A pupil-built robot truck steers on two upright pivot pins. This plate holds their upper ends and carries the front of the body. Datum: midway between the pins, x rearward, y to the right, in mm.

- Pins: journals 4.7 in diameter at (0, ±65). They must turn freely with little play.
- Six M3 posts from below at (0, ±25), (0, ±35) and (20, ±25).
- Body brackets on top, M3, at (20, ±35).
- A reinforcing plate under each end, M3, at (20, ±55) and (20, ±65).
- Each pin pushes up with 14 N when a hand leans on the bonnet.
- A servo arm turns just ahead: between y = -10 and 10, stay behind x = -7.
- The plate belongs to a school kit: M3 clearance holes every 10 mm, the first row 5 mm from each edge, plus one row through the middle each way.
- Indoor use, 3,000 a year.

Every fixing point falls on the kit's 10 mm grid, so a plain kit plate of 40 × 140 mm does the job, with only the two pivot holes special. They replace the grid's front corner holes and are drilled 4.8 mm, which leaves 0.1 mm on the journals and 2.6 mm of material to each edge.

The ends are cantilevers. From the outer post to the pin is 30 mm, so the moment is 14 × 30 = 420 N mm. The hole row at that post leaves 24 of the 40 mm width. At 1.6 mm thick this gives 41 MPa, low for FR4.

FR4 is drilled and routed as a bare circuit board. That holds the hole positions well and needs no die for 3,000 plates. The corners have a 2 mm radius for children's hands. The very middle has no hole, as on the other wide kit plates.

The model, in FreeCAD:

```python
"""Front deck. The origin is the middle of the plate's underside, 15 mm behind the point midway between the pins.
FRONT_DECK_X and KINGPIN_X are measured from midway between the truck's axles."""

import FreeCAD as App
import Part
from FreeCAD import Vector

PLATE_T = 1.6
PITCH = 10
HOLE = 3.2  # clears M3
PIVOT_HOLE = 4.8  # for the steering's journals
PLATE_R = 2
FRONT_DECK = (40, 140)
FRONT_DECK_X = -70
KINGPIN_X, KINGPIN_Y = -85, 65


def rows(length):
    """The kit's hole rows across a length: every 10 mm, and one more through the middle."""
    return sorted([0, *range(PITCH // 2 - length // 2, length // 2, PITCH)])


def grid(size, along=None):
    """The holes of a kit plate. The wide plates have none in the very middle."""
    return [(x, y) for x in along or rows(size[0]) for y in rows(size[1]) if x or y or min(size) <= 20]


size = FRONT_DECK
along = None
pivots = [(KINGPIN_X - FRONT_DECK_X, s * KINGPIN_Y) for s in (-1, 1)]

plate = Part.makeBox(size[0], size[1], PLATE_T, Vector(-size[0] / 2, -size[1] / 2, 0))
corners = [e for e in plate.Edges if e.BoundBox.ZLength > PLATE_T / 2]
plate = plate.makeFillet(PLATE_R, corners)

# The pivot holes take the place of the grid's holes there
holes = [Part.makeCylinder(HOLE / 2, PLATE_T, Vector(x, y, 0)) for x, y in grid(size, along) if (x, y) not in pivots]
holes += [Part.makeCylinder(PIVOT_HOLE / 2, PLATE_T, Vector(x, y, 0)) for x, y in pivots]

result = plate.cut(holes)
Part.show(result)
```
